This link joins the shoulder and elbow gears of a SCARA arm. Datum: shoulder axis x=0, underside z=0; elbow axis x=225, in mm.
- Shoulder gear, from above: output spigot 70, end face z=18, sixteen M3 on 62, whose threads start at z=27. Its fixed ring, 90 across, has screw heads down to z=25.5.
- Elbow gear: spigot 60, end face z=20.5, sixteen M3 on 54, threads from z=28.5. Fixed ring 80, heads to z=27.
- Both end faces seal grease; an M10 plug on each axis gives access from below.
- Stop bolts M8: downward at x=83, upward at x=173, both y=0.
- Outer arm's bolt heads sweep at z=37; pedestal buffers reach z=−1.
- Stay within 60 of each axis, and 48 of the centre line between.

Load at the elbow: 83 N down with 9 N m of tilt; 56 N m about the shoulder. Flux fumes. Yearly need: 300.

Bending is mild. Near the shoulder the moment is 83 × 0.173 + 9 = 23 N m; with the 56 N m of turning it makes about 10 MPa in the waist. Stiffness, low mass and castable walls decide, so this is an A356 sand casting, whose pattern suits 300 a year.

I make it 34 mm high, 3 mm under the passing bolt heads. The section is a channel open below: roof, sides and middle rib about 5 mm thick, with four bays between the hubs. A rebate 1.5 mm deep and six M3 bosses take a flat cover.

Each hub has a well 3 mm wider than the gear's fixed ring, which leaves 1.5 mm under its screw heads and a 5.5 mm wall outside. The spigot seats below are bored in one set-up, so both axes stand parallel. The output screws' heads sit in recesses 10 mm deep, under floors of 8 and 10.5 mm. A boss takes the stop bolt at x=83; the other sits in solid metal between the bays and the elbow's hub.

CAD program (build123d, mm):

```python
"""Inner arm."""

import math
from build123d import *

INNER_L = 225
PITCH = {2.5: 0.45, 3: 0.5, 4: 0.7, 5: 0.8, 6: 1, 8: 1.25, 10: 1.5}
CLEAR = {2.5: 2.9, 3: 3.4, 4: 4.5, 5: 5.5, 6: 6.6, 8: 9}
LEAD_IN = 0.5
DRAFT = 1.2  # sand castings
RISER_H = 120
NECK_H = 242
SUPPORT_GEAR = 3
GEAR_1 = dict(d=90, ring_circle=84, spline=70, out_circle=62, flex=51, ring=18.5, long=29, seal=76, out_seal=54)
GEAR_2 = dict(d=80, ring_circle=74, spline=60, out_circle=54, flex=43.5, ring=17, long=26.5, seal=66, out_seal=46)
OUT_SCREWS = 16
INNER_Z, INNER_T, INNER_HUBS, INNER_WAIST = 318, 34, (52, 47), 42
INNER_WALL, INNER_RIB, INNER_FLOOR, INNER_COVER, INNER_BAYS = 5, 5, 10, 1.5, [(52, 109), (114, 163)]
INNER_SCREWS = [(x, y) for x in (54, 111.5, 161) for y in (-34, 34)]
STOP_1_R = 83
STOP_2_R = 52
UP = (0, 0, 1)
DOWN = (0, 0, -1)
CUT = Mode.SUBTRACT
BOX_Z = RISER_H + NECK_H
GEAR_Z = BOX_Z + SUPPORT_GEAR  # the mounting faces of both gears


def polar(r, angle):
    return r * math.cos(math.radians(angle)), r * math.sin(math.radians(angle))


def ring(circle, count, start=0):
    return [polar(circle / 2, start + k * 360 / count) for k in range(count)]


def at_z(points, z):
    return [(x, y, z) for x, y in points]


def facing(points, way):
    """A place at each point, with its z along way."""
    way = Vector(way)
    across = (0, 1, 0) if abs(way.X) > 0.99 else (1, 0, 0) if abs(way.Y) > 0.99 else Vector(0, 1, 0).cross(way)
    return [Plane(p, x_dir=across, z_dir=way).location for p in points]


def rod(d, length, points, way, mode=Mode.ADD):
    with Locations(*facing(points, way)):
        Cylinder(d / 2, length, align=(Align.CENTER, Align.CENTER, Align.MIN), mode=mode)


def hole(d, depth, points, way):
    rod(d, depth, points, way, CUT)


def countersink(d, mouth, points, way):
    with Locations(*facing(points, way)):
        Cone(mouth / 2, d / 2, (mouth - d) / 2, align=(Align.CENTER, Align.CENTER, Align.MIN), mode=CUT)


def seat(d, depth, points, way):
    """An H7 bore with its lead-in."""
    hole(d, depth, points, way)
    countersink(d, d + 2 * LEAD_IN, points, way)


def tapped(m, depth, points, way):
    """A blind thread, drilled three pitches deeper."""
    hole(m, depth, points, way)
    hole(round(m - PITCH[m], 1), depth + 3 * PITCH[m], points, way)


def outline(points, r=0):
    """A polygon with rounded corners; a third number in a point is that corner's own radius."""
    if sum(a[0] * b[1] - b[0] * a[1] for a, b in zip(points, [*points[1:], points[0]])) < 0:
        points = points[::-1]
    with BuildSketch() as shape:
        Polygon(*[p[:2] for p in points], align=None)
        for p in points:
            if radius := p[2] if len(p) > 2 else r:
                fillet(shape.vertices().sort_by_distance((p[0], p[1], 0))[0], radius)
    return shape.sketch


def oblong(x, y, r=0):
    return outline([(x[0], y[0]), (x[1], y[0]), (x[1], y[1]), (x[0], y[1])], r)


def along_z(sketch, z, mode=Mode.ADD):
    extrude(Plane.XY.offset(z[0]) * sketch, z[1] - z[0], dir=UP, mode=mode)


def turned(profile, at=(0, 0), mode=Mode.ADD):
    """Revolves (radius, z) points about an upright axis."""
    revolve(Pos(*at) * (Plane.XZ * outline(profile)), Axis((*at, 0), UP), mode=mode)


def drafted(sketch, z, mode=Mode.ADD, draft=DRAFT):
    """Extrudes an outline from z[0], where it is largest, to z[1]."""
    flip = z[1] < z[0]
    with BuildPart() as prism:
        extrude(sketch, abs(z[1] - z[0]), dir=UP, taper=draft)
        if flip:
            mirror(about=Plane.XY, mode=Mode.REPLACE)
    add(Pos(0, 0, z[0]) * prism.part, mode=mode)


def cast_boss(d, z, points):
    for p in points:
        turned([(0, z[0]), (d / 2 + abs(z[1] - z[0]) * math.tan(math.radians(2)), z[0]), (d / 2, z[1]), (0, z[1])], p)


def inner_plan(inset):
    """Two hubs and the waist between them."""
    with BuildSketch() as plan:
        with Locations((INNER_L / 2, 0)):
            Rectangle(INNER_L, 2 * (INNER_WAIST - inset))
        for x, r in zip((0, INNER_L), INNER_HUBS):
            with Locations((x, 0)):
                Circle(r - inset)
        fillet([v for v in plan.vertices() if abs(abs(v.Y) - INNER_WAIST + inset) < 0.01], 30 + inset)
    return plan.sketch


GEAR_SEATS = [(0, GEAR_1), (INNER_L, GEAR_2)]
INNER_STOPS = (STOP_1_R, INNER_L - STOP_2_R)


def inner_body(stock=0):
    """Open below: a recess under each gear, and two bays on each side of a middle rib"""
    y = INNER_WAIST - INNER_WALL - 0.5
    with BuildPart() as body:
        drafted(inner_plan(0), (INNER_T, 0))
        for x, gear in GEAR_SEATS:
            r = gear["spline"] / 2 + 2 - stock
            turned([(0, 0), (r, 0), (r - stock / 4, INNER_FLOOR - stock), (0, INNER_FLOOR - stock)], (x, 0), CUT)
        for side in (-1, 1):
            for bay in INNER_BAYS:
                drafted(oblong(bay, sorted((side * INNER_RIB / 2, side * y)), 6), (0, INNER_T - INNER_WALL), CUT, 2)
        for x, y in INNER_SCREWS:
            cast_boss(9, (INNER_T - INNER_WALL + 1, 0), [(x, y)])
        cast_boss(16, (INNER_T - INNER_WALL + 1, 0), [(STOP_1_R, 0)])
    return body.part


with BuildPart() as arm:
    add(inner_body())
    along_z(inner_plan(3), (0, INNER_COVER), CUT)
    for x, gear in GEAR_SEATS:
        ledge = GEAR_Z - INNER_Z - gear["ring"] - 4.5
        hole(gear["d"] + 3, INNER_T - ledge, [(x, 0, INNER_T)], DOWN)
        seat(gear["spline"], gear["long"] - gear["ring"] - 4.5, [(x, 0, ledge)], DOWN)
        hole(CLEAR[3], INNER_T, [(x + a, b, 0) for a, b in ring(gear["out_circle"], OUT_SCREWS)], UP)
        hole(10, INNER_T, [(x, 0, 0)], UP)  # for grease, and for the wave generator's screw when a motor is changed; the shoulder's is reached through the pedestal
    tapped(3, 7, at_z(INNER_SCREWS, INNER_COVER), UP)
    tapped(8, 12, [(INNER_STOPS[0], 0, INNER_COVER)], UP)
    tapped(8, 15, [(INNER_STOPS[1], 0, INNER_T)], DOWN)

result = arm.part
```
